A robot's wrist has a drive standing on a metal shelf. This hood covers the drive and holds its leads.

Datum: the drive's axis and the shelf's top; x forward.
- Shelf: 62 mm wide, with a round front of 31 mm radius and a square rear edge at x −41. The plates on both its sides stand 2 mm above its top.
- Drive: 55 mm in diameter, its back at z 39. Two M3 threads lie diagonally on a 38 mm circle, at 45° to x.
- A groove, 16 mm wide and 6 mm deep, crosses the back along x. Two flat leads, 5.4 x 1.6 mm, lie in it on edge at y ±4 and leave to the rear. No pull may reach their plugs, which end 6.5 mm from the axis.
- Behind the drive one lead makes a loop of 11 mm radius, at x −30 to −36, centred at y −15 and 14 mm up. It needs free room.
- The drive gives off heat; splashes come from above. At work the wrist pitches until x points straight down.
- It comes off for service.

The hood follows the shelf's outline, 0.3 mm inside it at the sides and front and flush with it at the rear, and starts 0.2 mm above it. Its 1.6 mm wall leaves another 1.6 mm round the drive, and the straight rear part makes the room for the lead's loop.

It hangs on the drive's own back: two 10 mm posts under the roof stand there, and two M3 screws in counterbores hold them. Taking out these two frees everything.

The roof also grips the leads. Jaws reach 5.5 mm into the groove, between 10 and 20 mm from the axis, behind the plugs. Their slots are 1.4 mm wide for leads 1.6 mm thick, so screwing the hood down clamps both leads.

Apart from the two screw wells, the top is closed against splashes. Air gets out through three upright slots, 3 x 32 mm, in each side wall, at x −20, −14 and −8; they begin 4.5 mm above the plates beside the shelf. The side walls stay upright at every pitch. The rear wall is closed, because it faces up when the wrist points down, and splashes would fall through slots there onto the leads and into the groove with the plugs. The rear corners are cut back in facets. The shell, posts and jaws are one PA12 print, with its top down.

The model, in OpenSCAD:

```openscad
/* Wrist hood. Here the drive's axis is at x 68 and the shelf's top at z 60. */

$fn = 96;
eps = 0.01;

WRIST = 68;
FIT = 0.15;
CLEAR = 3.4;      // M3 clearance holes
HEAD_BORE = 6.2;
FLOAT = 0.5;
PINCH = 0.2;
RIBBON_T = 1.6;
SHORT_DRUM = 45;
BACK_PCD = 38;
GROOVE_W = 16;    // lead groove across the back, with two XT30 2+2 sockets
GROOVE_DEPTH = 6;
SOCKET_Y = 4;
RIBBON_SADDLE_R = [10, 20];  // where a lead is gripped in the groove
EAR_T = 4;
YOKE_Z = 50;
YOKE_TOP = 60;
YOKE_R = 31;
YOKE_BACK = 27;
HOOD_TOP = 105;
HOOD_WALL = 1.6;
HOOD_CHAMFER = 1.2;

DRUM_BACK = YOKE_Z + EAR_T + SHORT_DRUM;
POST_H = HOOD_TOP - DRUM_BACK - 1;
GRIP = 3;         // under the screw heads

FACET = [-0.72, 0.66, 0.21];  // points out of a rear corner
FACET_TILT = acos(FACET.z / norm(FACET));


module shelf_outline(half, back) {
    translate([WRIST, 0]) circle(half);
    translate([back, -half]) square([WRIST - back, 2 * half]);
}

// All that lies beyond a plane through the origin, tilted from z towards x
module beyond(tilt, depth) {
    rotate([0, tilt, 0])
        translate([-60, -60, -depth]) cube(120);
}

module hood_block(inset, bottom, lead = 0) {
    half = YOKE_R - 0.3 - inset;
    back = YOKE_BACK + inset;
    height = HOOD_TOP - inset - bottom;
    difference() {
        translate([0, 0, bottom]) hull() {
            linear_extrude(height - lead) shelf_outline(half, back);
            linear_extrude(height) shelf_outline(half - lead, back + lead);
        }
        for (k = [-1, 1])
            translate([YOKE_BACK, k * 28.5, YOKE_TOP])
                rotate([0, 0, atan2(k * FACET.y, FACET.x)]) {
                    beyond(FACET_TILT, inset);
                    // chamfer between the facet and the top
                    if (lead > 0)
                        translate([-(HOOD_TOP - YOKE_TOP) / tan(FACET_TILT), 0, HOOD_TOP - YOKE_TOP])
                            beyond(FACET_TILT / 2, lead * sin(FACET_TILT / 2));
                }
    }
}

// Vents in the side walls, which stay upright at every pitch
module vents() {
    for (x = [-6, 0, 6])
        translate([WRIST - 14 + x, 0, (YOKE_TOP + HOOD_TOP) / 2])
            rotate([90, 0, 0])
                linear_extrude(2 * YOKE_R, center = true)
                    hull() for (y = [-14.5, 14.5]) translate([0, y]) circle(d = 3);
}

module at_hood_screws() {
    for (a = [-45, 135])
        translate([WRIST, 0, DRUM_BACK])
            rotate([0, 0, a]) translate([BACK_PCD / 2, 0, 0]) children();
}

// Jaws that reach into the groove of a small actuator and squeeze its leads, so that no pull gets to the plugs.
module lead_saddle() {
    r0 = RIBBON_SADDLE_R[0];
    r1 = RIBBON_SADDLE_R[1];
    width = GROOVE_W - 2 * FIT;
    reach = GROOVE_DEPTH - FLOAT;
    slot = RIBBON_T - PINCH;
    translate([WRIST - r1, 0, DRUM_BACK - reach]) difference() {
        translate([0, -width / 2, 0]) cube([r1 - r0, width, reach + POST_H]);
        for (socket = [-1, 1])
            translate([-eps, socket * SOCKET_Y - slot / 2, -eps])
                cube([r1 - r0 + 2 * eps, slot, reach + eps]);
    }
}

// Covers the yaw actuator and its leads; its rear corners are cut back in facets.
module wrist_hood() {
    difference() {
        union() {
            difference() {
                hood_block(0, YOKE_TOP + 0.2, HOOD_CHAMFER);
                hood_block(HOOD_WALL, YOKE_TOP + 0.2 - eps);
                vents();
            }
            at_hood_screws() cylinder(d = 10, h = POST_H);
            lead_saddle();
        }
        // Clearance holes under screw heads, counterbored above them
        at_hood_screws() {
            translate([0, 0, -eps]) cylinder(d = CLEAR, h = GRIP + 2 * eps);
            translate([0, 0, GRIP]) cylinder(d = HEAD_BORE, h = 5);
        }
    }
}

wrist_hood();
```
